This piece joins a leg's drive housing to the universal joint below it, and holds the lower end bearing of the ball screw. It passes 66 kN, push or pull.

Datum: screw axis at the housing's underside, z up, x toward the motor. The housing has a recess 25 deep, from x = -135.5, 271 wide, with R20 corners and open toward +x. In it are M12 threads at (±115, ±120) and Ø10 pins at (0, ±121). A belt cover with its gasket fills z = 0 to 4.7 from x = 141 outward, and must seal against this piece as far as x = 160.

The bearing is Ø72 × 19, at z = 6 to 25, and must float endwise. The joint's Ø200 face lies at z = -15, with a Ø100 spigot 5 high and M10 threads on Ø175. Left legs need six screws from 22.5° on, right legs from -22.5°, every 60°. The joint's Ø10 pin is 62 mm out, at 112.5° on left legs and 67.5° on right ones. Eighteen a year, indoors.

Both hands of leg need this piece, and at 18 a year I'd rather drill more holes than stock two versions. It therefore has both sets of six M10 holes and both pin holes. The closest holes are 15° apart, 22.8 mm on the Ø175 circle, which leaves nearly 5 mm between their Ø18 counterbores.

A pull enters at the M10s and leaves at the M12s, 79 mm further out: 66,000 × 79 / (2π × 87.5 × 25² / 6) = 91 MPa, easy for S355. The blank is flame cut, ground flat and milled from both faces.

The body is 25 thick and fills the recess, with 0.5 mm round it for sealant. A Ø200 boss reaches down 15 mm to the joint. Toward the motor the lowest 4.7 mm stops at x = 140, and the ledge above runs on to 160 for the gasket. The cover is 3 mm sheet, and its nearest screws, in the housing at (170, ±143), are 286 mm apart, so they alone don't squeeze the gasket in between. The ledge therefore has three M5 threads, 10 deep from below, at (150, 0) and (150, ±72), which leaves at most 74 mm from screw to screw. I've asked the designer of cover and gasket for three Ø5.5 holes in each to match, and for three more M5 × 12 screws: through the 4.7 mm of cover and gasket they reach 7.3 mm into the ledge.

The bearing's bore goes down to z = 4, so the bearing has 2 mm to float. Between it and the joint's recess 13 mm of steel remains.

The part in CadQuery (millimetres):

```python
"""Foot plate."""

import math
import cadquery as cq

EDGE = 0.5  # lead-in on every bore, spigot and shaft end
BREAK = 0.3
REAM = 0.3  # left for the reamer
PITCH = {5: 0.8}
CLEAR = {10: 11, 12: 13.5}
COUNTERBORE = {10: (18, 11), 12: (20, 13)}


def polar(radius, angle):
    return radius * math.cos(math.radians(angle)), radius * math.sin(math.radians(angle))


def ring(circle, count, start=0):
    return [polar(circle / 2, start + 360 * k / count) for k in range(count)]


def four(x, y):
    return [(x, y), (-x, y), (-x, -y), (x, -y)]


HANDS = (-1, 1)
TWIST = 22.5  # turns the two drive housings of a pair side by side
FLANGE_D = 200
PILOT_D = 100
PILOT_DEPTH = 6
BOLT_CIRCLE, BOLTS = 175, 12
DOWEL_D, DOWEL_L, DOWEL_R = 10, 24, 62
DOWEL_DEPTH = DOWEL_L / 2 + 2
PULLEY_BEARING, PULLEY_BEARING_Z = (30, 72, 19), 6  # 6306 on the screw's end, floating in the foot plate, against the belt's pull
BOSS_H = 15  # the foot plate's boss, between yoke and housing
CASE_STEP = 160
FOOT_T = 25
FOOT_HALF = 135
FOOT_LAP = 140
POCKET_R = 20
COVER_T = 3
GASKET_T = 2
GASKET_SQUEEZE = 0.3
COVER_SEAT = COVER_T + GASKET_T - GASKET_SQUEEZE
FOOT_BOLTS = four(115, 120)
FOOT_DOWELS = [(0, 121), (0, -121)]
FOOT_YOKE_BOLTS = {hand: ring(BOLT_CIRCLE, BOLTS // 2, -hand * TWIST) for hand in HANDS}  # a set for each hand
FLANGE_DOWELS = [polar(DOWEL_R, -90 + hand * TWIST) for hand in HANDS]  # as seen from below
FOOT_COVER = [(150, y) for y in (-72, 0, 72)]  # in the ledge: they clamp the belt cover's inner edge on its gasket
COVER_THREAD, COVER_THREAD_DEPTH = 5, 10


def under(z):
    """A workplane on an underside, its z pointing down and its y turned over."""
    return cq.Workplane(cq.Plane(origin=(0, 0, z), xDir=(1, 0, 0), normal=(0, 0, -1)))


def counterbored(body, face, at, thread):
    """ISO 273 holes right through, their counterbores' rims broken."""
    d, depth = COUNTERBORE[thread]
    return (
        body.copyWorkplane(face)
        .pushPoints(at).cskHole(d, d + 2 * BREAK, 90, depth)
        .pushPoints(at).hole(CLEAR[thread])
    )


def reamed(body, face, at):
    """Blind dowel holes, drilled 1 mm deeper than they are reamed."""
    return (
        body.copyWorkplane(face)
        .pushPoints(at).cskHole(DOWEL_D, DOWEL_D + 2 * EDGE, 90, DOWEL_DEPTH)
        .pushPoints(at).hole(DOWEL_D - REAM, DOWEL_DEPTH + 1)
    )


top = cq.Workplane("XY", origin=(0, 0, FOOT_T))

# the belt cover laps under the rest
ledge = cq.Workplane("XY", origin=(FOOT_LAP, 0, 0)).box(
    CASE_STEP - FOOT_LAP, 2 * FOOT_HALF, COVER_SEAT, centered=(False, True, False)
)
boss = (
    cq.Workplane("XY", origin=(0, 0, -BOSS_H))
    .circle(FLANGE_D / 2).extrude(BOSS_H)
    .faces("<Z").edges().chamfer(BREAK)
)
plate = (
    cq.Workplane("XY", origin=(-FOOT_HALF, 0, 0))
    .box(CASE_STEP + FOOT_HALF, 2 * FOOT_HALF, FOOT_T, centered=(False, True, False))
    .edges("|Z and <X").fillet(POCKET_R)
    .cut(ledge)
    .faces("<Z or >Z").edges().chamfer(BREAK)
    .union(boss)
)

# bearing bore and pilot seat
plate = (
    plate.copyWorkplane(top)
    .hole(PULLEY_BEARING[1], FOOT_T - PULLEY_BEARING_Z + 2)
    .edges(cq.selectors.NearestToPointSelector((0, 0, FOOT_T))).chamfer(EDGE)
)
plate = (
    plate.copyWorkplane(under(-BOSS_H))
    .hole(PILOT_D, PILOT_DEPTH)
    .faces("<Z").edges(cq.selectors.RadiusNthSelector(0)).chamfer(EDGE)
)

plate = reamed(plate, top, FOOT_DOWELS)
plate = counterbored(plate, top, FOOT_YOKE_BOLTS[1] + FOOT_YOKE_BOLTS[-1], 10)
plate = counterbored(plate, under(0), FOOT_BOLTS, 12)
plate = reamed(plate, under(-BOSS_H), FLANGE_DOWELS)

# tapped holes for the belt cover
lead = PITCH[COVER_THREAD]
plate = (
    plate.copyWorkplane(under(COVER_SEAT))
    .pushPoints(FOOT_COVER).hole(COVER_THREAD, COVER_THREAD_DEPTH)
    .pushPoints(FOOT_COVER).hole(COVER_THREAD - lead, COVER_THREAD_DEPTH + 2 * lead)
)

result = plate
```
